This piece drives a stone saw's blade and holds it square. Measure from the spindle's shoulder toward the blade.

The spindle is 60 in diameter, ground, with a 70 shoulder at 0 and an 18 x 11 key from 10 to 55. The blade's rear face must lie at 67.8. An outer flange presses the blade from the other side over a ring from 125 to 165 in diameter, drawn up by a nut on the spindle. Between 14 and 19 the guard's rear wall stands round the shaft, with a hole of 86. A belt pulley ends 1 behind the shoulder.

The motor gives 121 N m, and 290 at the start. Blades of 300 to 600 are changed often, in water and grit. The stone may pass 110 from the axis. Make 60 a year.

The blade sits well in front of the shoulder, with the guard's wall between, so the flange is a disc on a long hub. It is turned from C45, which resists dents from blade changes and carries the keyway.

The hub is 80 in diameter and passes the guard's hole with 3 to spare. Near the blade it flares over 10 mm to 165, the same as the outer flange, so the blade is gripped between equal rings. At 82.5 from the axis it stays 27 clear of the stone.

The face is cut back by 1.5 inside 125. Only the outer ring bears, so the blade is held as far out as possible and cannot rock on a high centre. At a mean radius of 72.5 and friction of 0.15, the inner ring alone passes 121 N m with 11 kN from the nut. The start's 290 N m takes 27 kN, so the nut must be tightened to at least that, or the blade slips.

The bore is 60, with an 18 mm keyway right through so that it can be broached. Overall length is 67.8.

The part in FreeCAD (millimetres):

```python
"""Inner flange."""

import FreeCAD as App
import Part
from FreeCAD import Vector

BLOCK_H = 45
GRIND_STOCK, PAD_STOCK = 0.5, 2.5
WAY_T = 12 - GRIND_STOCK
BLOCK_PAD = (80, 64, 8 - PAD_STOCK)
KEYS = {19: (6, 6, 3.5), 24: (8, 7, 4), 25: (8, 7, 4), 28: (8, 7, 4), 32: (10, 8, 5), 36: (10, 8, 5), 48: (14, 9, 5.5), 60: (18, 11, 7), 70: (20, 12, 7.5)}  # DIN 6885: width, height, depth in the shaft
CAR_FRONT = -398
CAR_PLATE = 25
CAR_FACE = CAR_FRONT - CAR_PLATE
SLIDE_BACK = CAR_FACE - BLOCK_PAD[2] - BLOCK_H
COLUMN = (80, 120, 10)
COLUMN_BACK = SLIDE_BACK - WAY_T
SLIDE_FRONT = COLUMN_BACK - COLUMN[1]
SLIDE_PLATE = 20
NOSE_Y = SLIDE_FRONT - SLIDE_PLATE
MOTOR_Y = -680
PULLEY_W = 80
PULLEY_HUB = (110, 20)
PULLEY_AT = NOSE_Y - MOTOR_Y
FLANGE_AT = PULLEY_AT + PULLEY_HUB[1] + PULLEY_W + 1  # the inner flange has a shoulder of its own, clear of the pulley
ARBOR_D = 60
BLADE_AT = 225
BLADE_CORE = 2.4
BLADE_FLANGE = 165
BLADE_FLANGE_T = 22
FLANGE_HUB = 80


def turned(outside, inside):
    """Half the section of a turned piece, from (diameter, z) up its outside and up its bore."""
    points = [Vector(d / 2, 0, z) for d, z in outside + inside[::-1]]
    return Part.Face(Part.makePolygon(points + points[:1]))


def steps(*lands, chamfer=1, bore=False):
    """A stepped profile from lands (diameter, from, to); the free corner of each land is chamfered."""
    way, points = -1 if bore else 1, []
    for k, (d, z0, z1) in enumerate(lands):
        free = [other is None or way * (d - other[0]) > 2 * chamfer + 0.5 for other in (lands[k - 1] if k else None, lands[k + 1] if k + 1 < len(lands) else None)]
        points += [(d - 2 * way * chamfer, z0), (d, z0 + chamfer)] if free[0] else [(d, z0)]
        points += [(d, z1 - chamfer), (d - 2 * way * chamfer, z1)] if free[1] else [(d, z1)]
    return points


def keyway_top(d):
    return d / 2 + KEYS[d][1] - KEYS[d][2] + 0.3


def keyway(d, z0, z1):
    """A keyway on the +x side of a bore."""
    width = KEYS[d][0]
    return Part.makeBox(keyway_top(d), width, z1 - z0, Vector(0, -width / 2, z0))


INNER_FLANGE_L = BLADE_AT - BLADE_CORE / 2 - FLANGE_AT


def blade_flange(length):
    """From its hub to the face that bears on the blade, which is relieved inside the rim."""
    outside = [(FLANGE_HUB - 2, 0), (FLANGE_HUB, 1), (FLANGE_HUB, length - BLADE_FLANGE_T + 4), (BLADE_FLANGE, length - 8), (BLADE_FLANGE, length - 1), (BLADE_FLANGE - 2, length)]
    inside = steps((ARBOR_D, 0, length - 1.5), (BLADE_FLANGE - 40, length - 1.5, length), chamfer=0.5, bore=True)
    return turned(outside, inside).revolve(Vector(0, 0, 0), Vector(0, 0, 1), 360)


flange = blade_flange(INNER_FLANGE_L)
flange = flange.cut(keyway(ARBOR_D, 0, INNER_FLANGE_L)).removeSplitter()

result = flange
Part.show(result)
```
